This is the bed of a bench-mounted ball screw axis, needed 200 times a year. Measured from the bench and the bed's middle plane, two guide rails 15 mm wide and 750 mm long lie 37 mm up and 40 mm to each side, held by M4 screws every 60 mm; the screw's axis is 47 mm up. The carriage is 116 mm wide between the bed's sides, its middle 44 mm reaches down to 24 mm above the bench, and its arms pass over the sides 68 mm up. Bench screws are M6, from below, in two rows 100 mm apart, end plates close both ends, and small sensors must be adjustable along the outside, 47 mm up. In a hard stop, a guide block pulls its rail upward with 3.7 kN.

Lengths along the bed count from its near end, and left and right are as seen from there. A bearing block for the screw stands on the rail seats from 33 to 65 mm, and the rails start at 67 mm. Two M6 screws at 56 mm and two 6 mm dowels at 42 mm hold the block, 40 mm to each side. Two 5 mm dowels place the far end plate, 61.5 mm to each side and 14 mm up. The fittings on the sides have M4 screws: on the left a cable tray, at 35, 285, 535 and 785 mm, 25 mm up; on the right a junction box, at 440 and 490 mm, 20 mm up, a connector, at 605 mm, 7 and 33 mm up, and an earth lug, at 650 mm, 12 mm up.

A long bed with one section suits an extrusion in 6063-T6, cut to 819 mm. The carriage's 116 mm, 1.5 mm of air and an 8 mm wall on each side make it 135 mm wide. The walls end at 66 mm, 2 mm under the carriage's arms.

Straightness comes from milling: both rail seats are cut in one set-up, with shoulders 2.5 mm high that align the rails. Each rail has 13 M4 threads, 8 mm deep. Between the seats a trough goes down to a 9 mm floor, which leaves 15 mm under the carriage. A hollow beneath each shoulder saves metal.

Two bottom slots hold the M6 nuts. The nuts drop in through 18 × 12 mm pockets near each end, so the end plates can stay on. A tightened nut reaches 7.7 mm up, so under a plain roof at 8 mm a screw that passes through it would meet the roof before it clamps. A groove 7 mm wide therefore runs along the roof and goes up to 11 mm, which leaves 3 mm under the hollow. The bench screws pass right through their nuts and must end 8 to 10.5 mm above the bench; washers under their heads set this. T-slots with a 5 mm mouth run along both sides for the sensors. The ends have M5 threads for the plates.

The model, in build123d:

```python
"""Base profile. x runs from its middle plane, y from its near end and z from the bench."""

from build123d import *

PITCH = {3: 0.5, 4: 0.7, 5: 0.8, 6: 1, 16: 1.5}  # by thread size; M16 is a fine thread
DOWEL_TIGHT = -0.02
LEAD_IN = 0.5
RAIL_W = 15
RAIL_PITCH = 60
RAIL_END_MIN = 8
RAIL_GAP, SHOULDER_H = 2, 2.5
NUT_FLANGE_T = 10
FLOATING_T = 20
BUFFER_L = 10
BUFFER_SUNK = 3
BUFFER_PROUD = BUFFER_L - BUFFER_SUNK
CARRIAGE_L = 130
SLOT_MOUTH = 5
SLOT_LIP = 1.5
SLOT_W = 8.2
SLOT_DEPTH = 4.5
BASE_W = 135
BASE_WALL_H = 66
BASE_WALL = 8
BASE_RAIL_X, BASE_SEAT, BASE_FLOOR, BASE_TROUGH, BASE_SLOT_Z = 40, 37, 9, 30, 47
BASE_STROKE = 600
BASE_FLOATING_AT = 60
END_PLATE_T = 15
BASE_END_SCREWS = [(s * x, z) for s in (-1, 1) for x, z in ((43.5, 15), (60, 27))]
BASE_END_DOWELS = [(s * 61.5, 14) for s in (-1, 1)]
BASE_FOOT_SLOT_X, BASE_FOOT_SLOT, NUT_ENTRY_L, NUT_ENTRY_W, NUT_ENTRY_AT = 50, (6.5, 10.5, 2.5, 8), 18, 12, 30  # for ISO 4032 M6 nuts
BASE_FOOT_RELIEF = (7, 11)  # width and top of the groove over the nuts, for the bench screws' ends
BASE_BLOCK_SCREW = 11
BASE_BLOCK_DOWEL = -3
BASE_START = BASE_FLOATING_AT + FLOATING_T
BASE_STOP = BASE_START + BASE_STROKE + CARRIAGE_L + NUT_FLANGE_T + 2 * BUFFER_PROUD
BASE_JUNCTION_AT, BASE_CONNECTOR_AT, BASE_EARTH_AT = (480, 20), (620, 20), (665, 12)
BASE_TRAY_Y = 8
BASE_TRAY_SCREWS, BASE_TRAY_SCREW_Z = (42, 292, 542, 792), 25
CONNECTOR_HOLES = 26
JUNCTION_HOLES = 50
RIGHT = (1, 0, 0)
LEFT = (-1, 0, 0)
FAR = (0, 1, 0)
NEAR = (0, -1, 0)
UP = (0, 0, 1)
SIDES = (-1, 1)
HANGING = (Align.CENTER, Align.CENTER, Align.MAX)


def facing(points, out):
    """A place at each point, with its z axis pointing out of the face."""
    return [Plane(p, z_dir=out).location for p in points]


def drilled(points, out, d, depth):
    with Locations(*facing(points, out)):
        Cylinder(d / 2, depth, align=HANGING, mode=Mode.SUBTRACT)


def tapped(points, out, size, depth, through=False):
    drilled(points, out, size, depth)
    if not through:
        drilled(points, out, size - PITCH[size], depth + 2 * PITCH[size])


def seat(points, out, d, depth):
    """Bores with a lead-in chamfer, for dowels."""
    drilled(points, out, d, depth)
    with Locations(*facing(points, out)):
        Cone(d / 2, d / 2 + LEAD_IN, LEAD_IN, align=HANGING, mode=Mode.SUBTRACT)


def dowel_holes(points, out, d, depth):
    seat(points, out, d, depth)
    pilot = round(d) - 0.2
    drilled(points, out, pilot, depth + 0.5)
    with Locations(*[at * Pos(0, 0, -depth - 0.5) for at in facing(points, out)]):
        Cone(0, pilot / 2, 0.3 * pilot, align=HANGING, mode=Mode.SUBTRACT)


def symmetric(half):
    """A whole outline from its right half, which runs from the bottom to the top."""
    return half + [(-x, z) for x, z in reversed(half)]


def side_slot(x, z, mouth=SLOT_MOUTH, width=SLOT_W, depth=SLOT_DEPTH):
    """The outline of a T-slot in the face at x, from the bottom to the top."""
    low = [(x, -mouth / 2), (x - SLOT_LIP, -mouth / 2), (x - SLOT_LIP, -width / 2), (x - depth, -width / 2)]
    return [(u, z + v) for u, v in low] + [(u, z - v) for u, v in reversed(low)]


def bottom_slot(x, mouth, width, lip, depth, relief=None):
    """The outline of a T-slot in the bottom; `relief` is the width and top of a groove in its roof."""
    left = [(-mouth / 2, 0), (-mouth / 2, lip), (-width / 2, lip), (-width / 2, depth)]
    if relief:
        left += [(-relief[0] / 2, depth), (-relief[0] / 2, relief[1])]
    return [(x + u, v) for u, v in left] + [(x - u, v) for u, v in reversed(left)]


def section(plane, outline, voids=()):
    with BuildSketch(plane) as sketch:
        Polygon(*outline, align=None)
        for void in voids:
            Polygon(*void, align=None, mode=Mode.SUBTRACT)
    return sketch.sketch


def rail_length(start, stop):
    return stop - start - 2 * RAIL_GAP


def rail_holes(start, stop):
    pitches = (rail_length(start, stop) - 2 * RAIL_END_MIN) // RAIL_PITCH
    return [(start + stop) / 2 + (k - pitches / 2) * RAIL_PITCH for k in range(pitches + 1)]


def base_section(stock=0.0):
    """Outline and voids of the base extrusion; `stock` is left on the rail seats and their shoulders."""
    side, shoulder, inner = BASE_W / 2, BASE_RAIL_X + RAIL_W / 2 - stock, BASE_W / 2 - BASE_WALL
    half = [*bottom_slot(BASE_FOOT_SLOT_X, *BASE_FOOT_SLOT, BASE_FOOT_RELIEF), (side - 1, 0), (side, 1), *side_slot(side, BASE_SLOT_Z),
            (side, BASE_WALL_H - 1), (side - 1, BASE_WALL_H), (inner + 1, BASE_WALL_H), (inner, BASE_WALL_H - 1),
            (inner, BASE_SEAT + SHOULDER_H), (shoulder, BASE_SEAT + SHOULDER_H), (shoulder, BASE_SEAT + stock),
            (BASE_TROUGH, BASE_SEAT + stock), (BASE_TROUGH, 27), (37, 22), (37, 12), (34, BASE_FLOOR)]
    return symmetric(half), [[(s * x, z) for x, z in ((49, 14), (55, 14), (55, 32), (46, 32), (46, 23), (49, 20))] for s in SIDES]


NUT_ENTRIES = [(s * BASE_FOOT_SLOT_X, y) for s in SIDES for y in (NUT_ENTRY_AT, BASE_STOP - END_PLATE_T - NUT_ENTRY_AT)]

length = BASE_STOP - END_PLATE_T
with BuildPart() as p:
    extrude(section(Plane.XZ, *base_section()), amount=length, dir=FAR)
    with BuildSketch():  # the mounting nuts drop into the bottom slots here
        with Locations(*NUT_ENTRIES):
            SlotOverall(NUT_ENTRY_L, NUT_ENTRY_W, rotation=90)
    extrude(amount=BASE_FOOT_SLOT[-1], mode=Mode.SUBTRACT)
    tapped([(s * BASE_RAIL_X, y - END_PLATE_T, BASE_SEAT) for s in SIDES for y in rail_holes(BASE_START, BASE_STOP)], UP, 4, 8)
    tapped([(s * BASE_RAIL_X, BASE_FLOATING_AT + BASE_BLOCK_SCREW - END_PLATE_T, BASE_SEAT) for s in SIDES], UP, 6, 11.5)
    dowel_holes([(s * BASE_RAIL_X, BASE_FLOATING_AT + BASE_BLOCK_DOWEL - END_PLATE_T, BASE_SEAT) for s in SIDES], UP, 6 + DOWEL_TIGHT, 8)
    tapped([(x, 0, z) for x, z in BASE_END_SCREWS], NEAR, 5, 13)
    tapped([(x, length, z) for x, z in BASE_END_SCREWS], FAR, 5, 13)
    dowel_holes([(x, length, z) for x, z in BASE_END_DOWELS], FAR, 5 + DOWEL_TIGHT, 7)
    tapped([(-BASE_W / 2, BASE_TRAY_Y + y - END_PLATE_T, BASE_TRAY_SCREW_Z) for y in BASE_TRAY_SCREWS], LEFT, 4, 7.5)
    y, z = BASE_JUNCTION_AT
    tapped([(BASE_W / 2, y - END_PLATE_T + s * JUNCTION_HOLES / 2, z) for s in SIDES], RIGHT, 4, 8.5)
    y, z = BASE_CONNECTOR_AT
    tapped([(BASE_W / 2, y - END_PLATE_T, z + s * CONNECTOR_HOLES / 2) for s in SIDES], RIGHT, 4, 7.2)
    y, z = BASE_EARTH_AT
    tapped([(BASE_W / 2, y - END_PLATE_T, z)], RIGHT, 4, 8.5)

result = p.part
```
